We need feet for a walking robot that weighs 4.5 N with its load; left and right together make 10,000 a year.

Datum: the ankle axis, which runs along the foot 8 mm above the floor; x outward, y backward.

A steel beam lies on this axis. It has 4 mm journals at both ends, between shoulders at y ±40.2 and a screw head at y 42.7. The foot rolls ±27° on it. Two leg forks hold the beam at y ±20.5. With their pins and their collars, which are 8 mm across and lie outside, they reach from x −4.8 to 8.8 and up to 4.6 mm below the axis, and they don't roll with the foot.

A rod tips the foot through a ball stud with an M2 tail, at x 27.5 on the front, seated at y −42.5 at the height of the axis.

The robot's middle is at x −39, and the other foot mirrors this one. The weight wanders 25 mm forward and back. To push the body over, the outer edge must reach well beyond the inner one. Smooth indoor floors.

At 27° of roll the corner of an ankle collar comes 8.8 sin 27° + 4 cos 27° = 7.6 mm below the axis, almost to the floor. A closed sole would be hit, so the foot is an open frame that stands on the lower edges of its walls.

It reaches 17 mm inward and 46.5 mm outward. The long outer side does the pushing. It is 101 mm long, twice what the wandering weight needs. The side walls arch from 9.5 mm at the toes to 17 mm in the middle.

The end walls are 2 mm thick, which leaves 0.5 mm of end play between shoulder and screw head. Each has the same row of holes: five of 4.2 mm, of which the one at x 0 takes the journal, and two of 2.2 mm for the stud, at 27.5 and 34.5 mm.

Because both ends are alike, turning the foot round makes a left one into a right one. One ABS mould serves both, with a slide at each end for the holes.

The model, in build123d:

```python
"""Foot. An open frame, alike at both ends, so that it serves on either side. The ankle axis lies over the origin; +x is outward."""

from build123d import *

ANKLE_Z = 8  # ankle axes over the floor
FOOT_LEVER = 27.5  # ankle axis to the rod's ball
SEAM_W = 0.4  # the line where two parts of a mould meet
DRAFT = 0.5
M2_CLEAR = 2.2
FOOT_IN, FOOT_OUT, FOOT_L = 17, 46.5, 101  # inner and outer side from the ankle axis
FOOT_END_Y, FOOT_WALL, FOOT_FILLET = 42.5, 2, 2
ARCH_H, TOE_H, FOOT_EDGE = 17, 9.5, 0.4
FOOT_HOLES, FOOT_HOLE_D = (-12, -6.5, 0, 8.5, 20.5), 4.2
STUD_HOLES = (FOOT_LEVER, 34.5)
SIDES = (-1, 1)
SIDE_VIEW = Plane.YZ  # sketch x is y, sketch y is z


def foot_window():
    with BuildSketch() as window:
        with Locations(((FOOT_OUT - FOOT_IN) / 2, 0)):
            RectangleRounded(FOOT_IN + FOOT_OUT - 2 * FOOT_WALL, 2 * (FOOT_END_Y - FOOT_WALL), FOOT_FILLET)
    return window.sketch


middle, window = (FOOT_OUT - FOOT_IN) / 2, foot_window()
with BuildPart() as foot:
    with BuildSketch() as plan:
        with Locations((middle, 0)):
            Rectangle(FOOT_IN + FOOT_OUT, FOOT_L)
        with Locations(*[(middle, k * (FOOT_END_Y + FOOT_L / 2)) for k in SIDES]):
            RectangleRounded(FOOT_IN + FOOT_OUT - 2 * FOOT_WALL - 0.4, FOOT_L, FOOT_FILLET, mode=Mode.SUBTRACT)
        fillet([v for v in plan.vertices() if abs(v.Y) > FOOT_L / 2 - 1e-6], 0.6)
    extrude(amount=ARCH_H + 1, taper=DRAFT)
    extrude(window, amount=ARCH_H + 1, taper=DRAFT, mode=Mode.SUBTRACT)
    with BuildSketch(SIDE_VIEW):
        with BuildLine():
            ThreePointArc((-FOOT_L / 2, TOE_H), (0, ARCH_H), (FOOT_L / 2, TOE_H))
            Polyline((FOOT_L / 2, TOE_H), (FOOT_L / 2, -1), (-FOOT_L / 2, -1), (-FOOT_L / 2, TOE_H))
        make_face()
    extrude(amount=FOOT_L, both=True, mode=Mode.INTERSECT)
    fillet(foot.faces().sort_by(Axis.Z)[-1].edges(), FOOT_EDGE)
    with BuildSketch():  # seams at the roots of the toes
        with Locations(*[(x, k * FOOT_END_Y) for x in (-FOOT_IN, FOOT_OUT) for k in SIDES]):
            Circle(SEAM_W / 2)
    extrude(amount=ARCH_H, taper=-DRAFT, mode=Mode.SUBTRACT)
    with BuildSketch(Plane.XZ):
        with Locations(*[(x, ANKLE_Z) for x in FOOT_HOLES]):
            Circle(FOOT_HOLE_D / 2)
        with Locations(*[(x, ANKLE_Z) for x in STUD_HOLES]):
            Circle(M2_CLEAR / 2)
    extrude(amount=FOOT_L, both=True, mode=Mode.SUBTRACT)

result = foot.part
```
